On a card lid, the skirts are folded down separately and come together at four square corners without touching: one ends 1 mm short of the corner, its neighbour 1.7 mm. This part ties two neighbouring skirts together at a corner so that they do not spread when the lid is pulled off by hand. The flat part of each skirt is 9 mm high, between the top crease and the lower edge, and free for at least 15 mm from the corner. It must not get in the way of fingers. Indoor use, dry. One lid is built a year, so four are needed.

Two skirts that want to spread need a tie in tension across their corner, and thin material is enough for that. I use 0.2 mm self-adhesive paper, cut as a strip and folded once.

The strip is 8 mm high, which leaves 0.5 mm above and below on the 9 mm flat, so it neither climbs onto the crease nor hangs over the edge. Each leg is 12 mm long. It starts 0.5 mm from the corner, so at least 10.8 mm of it lies on a skirt: 10.8 × 8 = 86 mm² of adhesive in shear, where it holds best. The fold has a 0.5 mm inside radius, so the paper bridges the open corner without a sharp crease.

The part in CadQuery (millimetres):

```python
"""Corner tape. Its origin is on the corner that it wraps; its legs run along -x and -y."""

import cadquery as cq

TAPE = 0.2  # self-adhesive paper
CORNER_TAPE, CORNER_R = (12, 8), 0.5  # leg and height

leg, high = CORNER_TAPE
end = -CORNER_R - leg

result = (
    cq.Workplane("XY")
    .workplane(offset=-high / 2)
    .moveTo(end, 0)
    .lineTo(-CORNER_R, 0)
    .tangentArcPoint((0, -CORNER_R), relative=False)
    .lineTo(0, end)
    .lineTo(TAPE, end)
    .lineTo(TAPE, -CORNER_R)
    .tangentArcPoint((-CORNER_R, TAPE), relative=False)
    .lineTo(end, TAPE)
    .close()
    .extrude(high)
)
```
